- Coupling ring of a small round plug: turned by hand, it draws the plug into its receptacle and locks it.
- Datum: ring's front face, z backward.
- Receptacle: three radial pins 120 degrees apart, needing tracks 2.5 mm wide and 22.2 mm across their roots. Mated, they rest at z = 5.
- The plug's shell turns inside: a 19.1 mm flange from z = 8 to 14, then a 17 mm thread. A nut behind it starts at z = 18.5.
- A wave spring, 17.2 x 19 mm, sits on the flange's back and needs 1.5 mm of room. It has to push the ring backward.
- Lock within 120 degrees of turn, clockwise, and show that it is locked.
- 50 N pull on the locked plug. Cleanroom air, gloved hands. 2,000 yearly.

The ring is round inside and out, so it is turned from 6061 aluminium, and the tracks are milled. Anodising gives the sliding ramps a hard surface.

The 19.3 mm bore runs on the shell's flange and ends at z = 15.5 in a 3 mm lip with a 17.2 mm hole. The spring sits between flange and lip, and the nut behind keeps the ring captive.

Each track has a 15 mm lead. Its mouth lies 25 degrees along and its end at 120, so the ring locks after 95 degrees and draws the plug in by 15 x 95 / 360 = 4 mm. A ramp that steep, about 13 degrees, could turn back under vibration. So each track ends in a 3.4 mm hole, wider than the track, into which the spring seats the pin. The holes go through the wall, and a locked pin can be seen in them.

The outside is 28 mm, with two raised bands of 29.4 mm for grip.

CAD program (build123d, mm):

```python
"""Branch ring."""

from math import cos, radians, sin
from build123d import *

RUN = 0.2
PLAY = 0.1
EDGE = 0.5
ENTRY_ANGLE = 25
B_RING_D, B_RING_L, B_GRIP_D, B_GROOVES = 28, 18.5, 29.4, (7, 11.5, 12.6)
B_RING_BORE, B_LIP_Z = 19.3, 15.5
B_BAYONET = dict(root=22.2, width=2.5, lead=15, end=5, hole=3.4, entry=5)
B_THREAD = 17


def polar(r, angle, z=0):
    return Vector(r * cos(radians(angle)), r * sin(radians(angle)), z)


def rod(d, z0, z1, d1=None, mode=Mode.ADD):
    """A round step about z, tapering to d1 if that is given."""
    base = Plane.XY.offset(z0)
    add(Solid.make_cone(d / 2, d1 / 2, z1 - z0, base) if d1 else Solid.make_cylinder(d / 2, z1 - z0, base), mode=mode)


def bore(d, z0, z1, d1=None):
    rod(d, z0, z1, d1, Mode.SUBTRACT)


def rims(piece, *places):
    """The round edges at the given (diameter, z)."""
    return [e for e in piece.edges().filter_by(GeomType.CIRCLE) for d, z in places if abs(2 * e.radius - d) + (e.arc_center - Vector(0, 0, z)).length < 0.01]


def bayonet(inside, root, width, lead, end, hole, entry):
    """Three right-hand ramps, each with a mouth, and at its end a hole that seats the receptacle's pin."""
    with BuildPart() as track:
        with BuildSketch(Plane.XZ.rotated((0, 0, -360 * width / lead))):
            with Locations((root / 2, -width)):
                Rectangle(root - inside, width, align=(Align.MAX, Align.CENTER))
        sweep(path=Edge.make_helix(lead, end + width, root / 2, (0, 0, -width)).rotate(Axis.Z, -360 * width / lead), is_frenet=True)
        with Locations(polar((root + PLAY - entry) / 2, ENTRY_ANGLE)):
            rod(entry, -width, width)
        with Locations(Pos(0, 0, end) * Rot(Z=360 * end / lead) * Rot(Y=90)):
            rod(hole, inside / 2 - 1, root)
    return [Rot(Z=120 * k) * track.part for k in range(3)]


with BuildPart() as ring:
    rod(B_RING_D, 0, B_RING_L)
    rod(B_GRIP_D, B_GROOVES[0], B_GROOVES[1])
    rod(B_GRIP_D, B_GROOVES[2], B_RING_L)
    chamfer(rims(ring, (B_RING_D, 0), (B_GRIP_D, B_RING_L)), EDGE)
    bore(B_RING_BORE, 0, B_LIP_Z)
    bore(B_THREAD + RUN, B_LIP_Z, B_RING_L)
    add(bayonet(B_RING_BORE, **B_BAYONET), mode=Mode.SUBTRACT)

result = ring.part
```
